The robot's camera mast folds about a cross shaft in an open well, where rain and mud collect. The shaft turns with the mast through 90 degrees. Twenty are needed a year.

All positions are from the mast's middle, the same on both sides unless stated:

- clutch hub, 15 mm bore, from -44 to +44 mm, with a set screw onto the shaft;
- foot plates, 15 mm holes, from 44 to 50 mm;
- loose spacer sleeves, 15.25 mm bore, from 50 to 92.7 mm;
- sealed bearings 15 × 35 × 11, from 93 to 104 mm, whose inner rings must be kept from sliding off outward;
- on the left, an angle sensor's face at 109 mm. It reads a disc magnet, 6 × 3 mm, carried by the shaft about 1 mm away.

The parts between the bearings are threaded on from one end. The worst load is a blow that presses the upright mast against its end stops: 550 N on the shaft, entering at the foot plates.

Everything slides on from one end, so the shaft has one diameter all the way: 14.98 mm, ground over its full length of 216 mm. Stainless 303 resists the wet well and turns easily. It is also practically non-magnetic, so it doesn't draw the magnet's field away from the sensor.

Half of the 550 N enters at each foot plate, 51.5 mm from the bearing's middle. That gives 275 × 51.5 / 330 = 43 MPa, so 15 mm is ample.

A circlip groove 1.1 mm wide lies outside each bearing, at 104.3 mm. The 0.3 mm beyond the ring takes up scatter in the stacked parts. The grooves are outboard of the bearings, where the shaft isn't bent.

The left end has a pocket 6.1 mm wide and 3 mm deep. The magnet is glued in flush, at 108 mm, which leaves the sensor its 1 mm.

The model, in build123d:

```python
"""Pivot."""

from build123d import *

SLIP = 0.06
LEAD = 0.5
END_PLAY = 0.3  # between bearing and circlip, for the scatter in the stacked parts
B6202 = (15, 35, 11, 21.4)
CLIP15 = (14.3, 1, 3.6, 2.2)
CHEEK_X = 88
CRADLE_T = 5
PIVOT_END = 4
MAGNET_D = 6
MAGNET_T = 3
CHEEK_OUT = CHEEK_X + CRADLE_T
DOWN = (Align.CENTER, Align.CENTER, Align.MAX)
SIDES = (-1, 1)


def at(origin, z_dir=(0, 0, 1), x_dir=None):
    return Plane(origin=origin, z_dir=z_dir, x_dir=x_dir).location


def bored(d, depth):
    Cylinder(d / 2, depth, align=DOWN, mode=Mode.SUBTRACT)


def half_section(*corners):
    """Half the section of a turned piece from its corners (diameter, z); a third number chamfers that corner."""
    points, out = [Vector(c[0] / 2, c[1]) for c in corners], []
    for k, (p, corner) in enumerate(zip(points, corners)):
        out += [p + (points[(k + way) % len(points)] - p).normalized() * corner[2] for way in SIDES] if len(corner) > 2 else [p]
    with BuildSketch(Plane.XZ) as section:
        with BuildLine():
            Polyline(*out, close=True)
        make_face()
    return section.sketch


PIVOT_HALF, PIVOT_GROOVE = CHEEK_OUT + B6202[2] + PIVOT_END, CHEEK_OUT + B6202[2] + END_PLAY

d, groove = B6202[0] - SLIP / 3, PIVOT_GROOVE
half = [(d, groove), (CLIP15[0], groove), (CLIP15[0], groove + 1.1), (d, groove + 1.1), (d, PIVOT_HALF, LEAD), (0, PIVOT_HALF)]
with BuildPart() as pivot:
    revolve(half_section(*[(c[0], -c[1], *c[2:]) for c in reversed(half)], *half), Axis.Z)
    with Locations(at((0, 0, -PIVOT_HALF), (0, 0, -1))):
        bored(MAGNET_D + 0.1, MAGNET_T)

result = pivot.part
```
